- A pair of these holds the camera of a racing quadcopter, one on each side; 4,000 a year.
- Floor and roof are 2 mm thick and 35.0 mm apart. Standoffs hold that distance, and the roof is screwed down last.
- Datum: height from the floor's upper face; length from the midpoint between two slots, nose negative. Floor and roof each have slots of 2.1 x 5.24 mm centred at -15.9 and +15.9.
- The camera's M2 pivot screw passes through at length -4.1, height 15. It needs 4 mm of fore-and-aft adjustment and holds the tilt by friction.
- 5 mm standoffs at -22.2 and +22.4 limit the length.
- No loose hardware beyond the camera's own screws.
- Crashes and vibration; it mustn't rattle.

Since no fasteners are allowed, closing the roof has to do the clamping. The shoulders stand 35.08 mm apart in a 35.0 mm gap, so floor and roof spring slightly and pinch the plate.

Two tabs above and two below, 5.2 mm long and 2 mm high, locate it in the slots with 0.04 mm of end play and finish level with the outer faces. Where tab meets shoulder, a 1.1 mm radius relief is cut into the shoulder, so no cutter fillet keeps the plate from seating.

It's routed from 2 mm carbon fibre sheet, with a finishing pass on tabs and shoulders, the only faces that need accuracy. At 37 mm long it fits between the standoffs.

The pivot slot is 2.2 mm wide with 4 mm between its end centres, and solid sheet surrounds it for the screw to grip. Away from the slot the outline draws in to an X, and a diamond window behind it saves more mass.

CAD program (build123d, mm):

```python
"""Camera plate. Flat in XY about its middle, the nose to -x and the floor to -y; two tabs above and two below."""

from build123d import *

ARM_T = 5
PLATE_T = 2
INSIDE_HEIGHT = 30  # from the top of the frame's arms, which lie on the floor, up to the roof
M2_CLEAR = 2.2
STANDOFF_L = ARM_T + INSIDE_HEIGHT
TAB_YS = (-31.5, -63.3)
TAB_L, TAB_H = 5.2, PLATE_T
CAMERA_PLATE_Y = sum(TAB_YS) / 2
CAMERA_PLATE_END = (TAB_YS[0] - TAB_YS[1] + TAB_L) / 2
CAMERA_PINCH = 0.08  # the shoulders stand higher than the standoffs, so floor and top plate spring and clamp them
CAMERA_PLATE_H = STANDOFF_L + CAMERA_PINCH
TAB_RELIEF_R, TAB_LEAD_R = 1.1, 0.5
PIVOT_Y, PIVOT_TRAVEL = -51.5, 4
PIVOT_DROP = 2.5  # below the middle of the plate
CAMERA_PLATE_FRONT = [(-13.5, 0, 20), (-CAMERA_PLATE_END, 12, 5)]
CAMERA_PLATE_SCALLOP = [(0, 11, 8), (8.5, CAMERA_PLATE_H / 2, 1.5)]
CAMERA_PLATE_REAR = [(CAMERA_PLATE_END, 12, 3), (8, 0, 7)]
CAMERA_PLATE_WINDOW = [(1, 0, 1.2), (4, 9, 1), (7, 0, 1.2)]
PIVOT_SPOT = (PIVOT_Y - CAMERA_PLATE_Y, -PIVOT_DROP)


def across_y(corners):
    """The same corners on the other side of the y axis, in the opposite order."""
    return [(-x, y, r) for x, y, r in reversed(corners) if x]


def across_x(corners):
    """The same corners on the other side of the x axis, in the opposite order."""
    return [(x, -y, r) for x, y, r in reversed(corners) if y]


def rounded(corners):
    """A face inside straight edges, each corner with its own radius."""
    with BuildSketch() as sketch:
        with BuildLine():
            Polyline([(x, y) for x, y, _ in corners], close=True)
        make_face()
        for x, y, radius in corners:
            if radius:
                fillet(sketch.vertices().sort_by_distance((x, y, 0))[0], radius)
    face = sketch.face()
    return face if face.normal_at().Z > 0 else -face


shoulder, root = CAMERA_PLATE_H / 2, CAMERA_PLATE_END - TAB_L
rear_top = CAMERA_PLATE_SCALLOP + [(root, shoulder, 0), (root, shoulder + TAB_H, TAB_LEAD_R), (CAMERA_PLATE_END, shoulder + TAB_H, TAB_LEAD_R)]
upper = CAMERA_PLATE_FRONT + across_y(rear_top) + rear_top + CAMERA_PLATE_REAR
outline = rounded(upper + across_x(upper))
window = rounded(CAMERA_PLATE_WINDOW + across_x(CAMERA_PLATE_WINDOW))
with BuildPart() as plate:
    with BuildSketch():
        add(outline)
        add(window, mode=Mode.SUBTRACT)
        with GridLocations(2 * (root - TAB_RELIEF_R), CAMERA_PLATE_H, 2, 2):
            Circle(TAB_RELIEF_R, mode=Mode.SUBTRACT)
        with Locations(PIVOT_SPOT):
            SlotCenterToCenter(PIVOT_TRAVEL, M2_CLEAR, mode=Mode.SUBTRACT)
    extrude(amount=PLATE_T)

result = plate.part
```
